A pawl lowers a full fruit bin down a tipped deck. This is the piece at its end that stands up behind the bin's skid. Heights are from the deck's top face.

- Two steel bars carry it, each 6 mm thick and 26 mm apart inside. Their ends lean back 12° and meet the piece from 20 to 3 mm below the deck; welded.
- The skid slides on runners, so its underside is 6 mm above the deck. The piece must overlap it by at least 20 mm.
- To release the bin, the pawl sinks by 31 mm, and the piece must then lie below the runners' tops.
- The bin pushes with up to 2.45 kN, perhaps at the top edge.
- The skid is wood or plastic and must not be dented.
- The opening in the deck is 360 mm wide.
- 60 a year, outdoors.

Overlap and sinking fix the height between them: at least 26 mm above the deck, and less than 37. I choose 32 mm along the leaning plate, so it overlaps the skid by 25 mm and comes to rest about level with the deck.

It is a flat plate, laser-cut from 6 mm S355; the bars' cut ends give it its lean. The upper part is 100 mm wide to spread the push on the skid, with corners rounded by 8 mm. Below the deck it tapers to 52 mm at the bars.

The weakest line is where the bars end, 3 mm below the deck. The plate is 93 mm wide there, but the bars hold only its middle 38 mm, and I count on no more. A push at the top edge gives 2,450 × 35 = 86 N m over 38 × 6² / 6 = 228 mm³, or 377 MPa, so the surface may just yield at the bars. The plastic section, 38 × 6² / 4 = 342 mm³, carries it at 251 MPa, 71% of yield, so the plate doesn't fold. A skid that stands square meets the leaning plate with its lower edge, where the lever is only 9 mm and the stress 97 MPa.

The part in FreeCAD (millimetres):

```python
"""Pawl toe, drawn lying flat: y runs up the leaning plate from the deck's top face, and z through its thickness."""

import math

import FreeCAD as App
import Part
from FreeCAD import Vector

LUG_GAP = 26
PAWL_T = 6
TOE_WIDTH = 100
TOE_W = (-20, 32)


def outline(*corners):
    """A polygon; each corner (x, y, r) is rounded."""
    points = [Vector(x, y, 0) for x, y, r in corners]
    arcs = []
    for i, (x, y, r) in enumerate(corners):
        p = points[i]
        a = (points[i - 1] - p).normalize()
        b = (points[(i + 1) % len(points)] - p).normalize()
        half = a.getAngle(b) / 2
        t = r / math.tan(half)
        middle = p + (a + b).normalize() * (r / math.sin(half) - r)
        arcs.append((p + a * t, middle, p + b * t))

    edges = []
    for i, arc in enumerate(arcs):
        edges.append(Part.Arc(*arc).toShape())
        edges.append(Part.LineSegment(arc[2], arcs[(i + 1) % len(arcs)][0]).toShape())
    return Part.Face(Part.Wire(edges))


x, (low, high) = TOE_WIDTH / 2, TOE_W
toe = outline(
    (-LUG_GAP, low, 4), (LUG_GAP, low, 4), (x, 0, 6), (x, high, 8), (-x, high, 8), (-x, 0, 6)
).extrude(Vector(0, 0, PAWL_T))

result = toe
Part.show(result)
```
